Behind a camera's lenses and lights lies a flat shell face; this plate dresses it and gives the trim round the lenses its places. From the face's centre, x to the viewer's right and heights forward of the shell, there are a 25 mm lens surround at x = -10.4 and a 12.2 mm one at x = 13.7, both standing 3.9 mm high, and a microphone hole, 1 mm wide at x = 23.5 in the trim on top and 3.2 mm wide at x = 24.6 in the shell. Light-guide lugs come through at radius 25.2 to 26.8 mm, each 15.7° long, every 30° except at the right, where a 14.5 mm wide tab lies on the plate, and at the bottom, where a light sensor looks out. An outer ring of 54.2 mm inside diameter encloses it, a 41.6 mm metal disc lies on the front, and the shell has 2.2 mm holes at (6, ±12). It carries only a fingertip's touch, indoors; 20,000 a year.

The outer ring leaves room for a disc of 53.8 mm, which I mould in white ABS, 1.6 mm thick and parted at its back.

Eleven slots, 16.4° long, are cut in from the rim at 25.1 mm radius. Ten take the light-guide lugs with a little play, and the bottom one stays open for the sensor. Being open at the edge, they leave no thin bridge outside the lugs; the outer ring closes them.

A collar rises round the large lens to 3.2 mm, 0.7 mm below its surround, with an outside radius of 14.65 mm. That just stays inside the slot at the left. It also gives the metal disc an edge to locate on.

The small lens gets a plain hole of 12.44 mm and the microphone one of 1.6 mm, both under the tab. The microphone's is at x = 23.8, so that it uncovers the whole of the tab's hole and opens into the shell's. Two 2 mm pegs on the back set position and angle in the shell while the adhesive takes hold.

The part in CadQuery (millimetres):

```python
"""Face plate. The origin lies 27.7 mm behind the centre of the shell's face; -Y is forward, +X to the viewer's right and +Z up."""

import math
import cadquery as cq

WALL, DRAFT = 1.8, 1.0
FRONT_Y = -27.7
INSIDE_Y = FRONT_Y + WALL
PLATE_T, PLATE_R = 1.6, 26.9
FACE_Y = FRONT_Y - PLATE_T
PINHOLE_X = 23.5
TELE_X, TELE_D, LENS_COLLAR_R, WIDE_X, WIDE_D, BEZEL_Y = -10.4, 25, 14.7, 13.7, 12.2, -31.6
SLOT_R = 25.1
SLOT_ARC = 16.4
SLOT_ANGLES = range(30, 360, 30)
PLATE_PEGS = [(6, -12), (6, 12)]


def tan(degrees):
    return math.tan(math.radians(degrees))


def polar(radius, degrees):
    return radius * math.cos(math.radians(degrees)), radius * math.sin(math.radians(degrees))


def facing(y):
    """Workplane (x, z) at y, looking to the front."""
    return cq.Workplane("XZ", origin=(0, y, 0))


def turn(profile, x=0):
    """Revolves a profile (radius, y) about an axis from front to back."""
    return cq.Workplane("XY", origin=(x, 0, 0)).polyline(profile).close().revolve(360, (0, 0), (0, 1))


def peg(diameter, tip, root, draft=DRAFT):
    """Profile of a boss or pocket that has this diameter at its tip and widens toward its root."""
    return [(0, tip), (diameter / 2, tip), (diameter / 2 + abs(root - tip) * tan(draft), root), (0, root)]


collar = BEZEL_Y + 0.7

slots = facing(FRONT_Y)
for a in SLOT_ANGLES:
    start, end = a - SLOT_ARC / 2, a + SLOT_ARC / 2
    slots = (
        slots.moveTo(*polar(SLOT_R, start))
        .threePointArc(polar(SLOT_R, a), polar(SLOT_R, end))
        .lineTo(*polar(PLATE_R + 1, end))
        .lineTo(*polar(PLATE_R + 1, start))
        .close()
    )
slots = slots.extrude(PLATE_T)

wide_hole = facing(FRONT_Y).center(WIDE_X, 0).circle(WIDE_D / 2 + 0.12).extrude(PLATE_T)
pinhole = facing(FRONT_Y).center(PINHOLE_X + 0.3, 0).circle(0.8).extrude(PLATE_T)

lens_collar = (
    turn([(0, FACE_Y), (LENS_COLLAR_R - 0.05, FACE_Y), (LENS_COLLAR_R - 0.4, collar), (0, collar)], TELE_X)
    .faces("<Y")
    .edges()
    .fillet(0.9)
)

pegs = (
    facing(FRONT_Y)
    .pushPoints(PLATE_PEGS)
    .circle(1)
    .extrude(-(INSIDE_Y - 0.2 - FRONT_Y))
    .faces(">Y")
    .edges()
    .chamfer(0.3)
)

plate = (
    facing(FRONT_Y)
    .circle(PLATE_R)
    .extrude(PLATE_T)
    .cut(slots)
    .cut(wide_hole)
    .cut(pinhole)
    .union(lens_collar)
    .cut(turn(peg(TELE_D + 0.3, FRONT_Y, collar), TELE_X))
    .union(pegs)
)

result = plate
```
